We need the inner sheet of a 12-slot motor stator: the teeth, on which coils are wound from outside before a separate yoke ring is dropped over them, warmed to 170 °C. A stack of 112 sheets is 39.2 mm long; that is 2.24 million sheets a year.

All sizes are from the axis. The rotor inside is 19.0 mm across and needs 0.3 mm of air. The yoke has a flat 16 mm out across each tooth, every 30°, with a dovetail groove in its middle: 1.5 mm wide at the mouth, 2.0 at the floor, 0.8 deep. Bobbin spokes 2.5 mm wide lie on the teeth at both ends. Slot liners are 0.125 mm thick.

Each tooth carries 0.145 mWb and 80 turns of wire, 0.297 mm over its enamel. The twelve teeth must stay in place while they are wound.

Flux and wire compete for the same room. A tooth 2.6 mm wide carries 0.145 mWb / (2.6 × 39.2 mm²) = 1.4 T, which M270-35A bears, and leaves the rest of the slot to the copper.

The sheet is 0.35 mm thick and stamped. The die pierces the 19.6 mm bore first, and the bore then pilots the strip for the blanking of the star.

Tips 3.4 mm wide hold the coils' inner ends. Between them run bridges about 1.8 mm long, which make the twelve teeth one piece. They are 0.36 mm at their thinnest, about the sheet's own thickness; at 2 T one leaks 0.36 × 39.2 × 2 = 0.03 mWb, and I accept that loss.

The dovetails have 0.02 mm of play on each flank but are 0.005 mm long at the end. The warm yoke grows by 0.03 mm there, drops over, and grips each tooth as it cools.

CAD program (FreeCAD, mm):

```python
"""Tooth lamination."""

import math
import FreeCAD as App
import Part
from FreeCAD import Vector

SLOTS = 12
STATOR_BORE = 19.6
SHEET_T = 0.35
TOOTH_W, TIP_X, YOKE_X = 2.6, 10.6, 16.0
TIP_W, BRIDGE, BRIDGE_W = 3.4, 0.4, 1.8  # long thin bridges saturate and shunt little flux
DOVETAIL_NECK, DOVETAIL_HEAD, DOVETAIL_H = 1.5, 2.0, 0.8
DOVETAIL_FIT, DOVETAIL_PLAY = 0.005, 0.02  # tight on each tooth's end, free on the flanks; the warm yoke drops over the star with 0.02 a side
PUNCH_R = 0.2
SLOT_ANGLE = 360 / SLOTS


def polar(radius, angle):
    return radius * math.cos(math.radians(angle)), radius * math.sin(math.radians(angle))


def patterned(corners, count):
    """The corners (x, y, radius) repeated round the origin."""
    return [(*polar(math.hypot(x, y), math.degrees(math.atan2(y, x)) + k * 360 / count), r) for k in range(count) for x, y, r in corners]


def rounded(corners):
    """A face through corners (x, y, radius), listed counter-clockwise."""
    points = [Vector(x, y, 0) for x, y, _ in corners]
    arcs = []  # start, middle and end of each corner
    for i, (_, _, radius) in enumerate(corners):
        p = points[i]
        if not radius:
            arcs.append((p, p, p))
            continue
        back = (points[i - 1] - p).normalize()
        ahead = (points[(i + 1) % len(points)] - p).normalize()
        half_angle = back.getAngle(ahead) / 2
        setback = radius / math.tan(half_angle)
        inward = (back + ahead).normalize()
        middle = p + inward * (radius / math.sin(half_angle) - radius)
        arcs.append((p + back * setback, middle, p + ahead * setback))
    edges = []
    for i, (start, middle, end) in enumerate(arcs):
        if corners[i][2]:
            edges.append(Part.Arc(start, middle, end).toShape())
        edges.append(Part.LineSegment(end, arcs[(i + 1) % len(arcs)][0]).toShape())
    return Part.Face(Part.Wire(edges))


def dovetail_corners(play=0.0):
    return [(YOKE_X + DOVETAIL_H, DOVETAIL_HEAD / 2 - play, PUNCH_R), (YOKE_X, DOVETAIL_NECK / 2 - play, PUNCH_R)]


def tooth_corners():
    bridge_r = STATOR_BORE / 2 + BRIDGE
    bridge = polar(bridge_r, SLOT_ANGLE / 2 - math.degrees(BRIDGE_W / 2 / bridge_r))
    half = [(x + DOVETAIL_FIT, y, r) for x, y, r in dovetail_corners(DOVETAIL_PLAY) + [(YOKE_X, TOOTH_W / 2, PUNCH_R)]]
    half += [(TIP_X, TOOTH_W / 2, 0), (TIP_X, TIP_W / 2, PUNCH_R), (*bridge, PUNCH_R)]
    return patterned([(x, -y, r) for x, y, r in reversed(half)] + half, SLOTS)


sheet = rounded(tooth_corners()).extrude(Vector(0, 0, SHEET_T))
sheet = sheet.cut(Part.makeCylinder(STATOR_BORE / 2, SHEET_T + 2, Vector(0, 0, -1)))

result = sheet
Part.show(result)
```
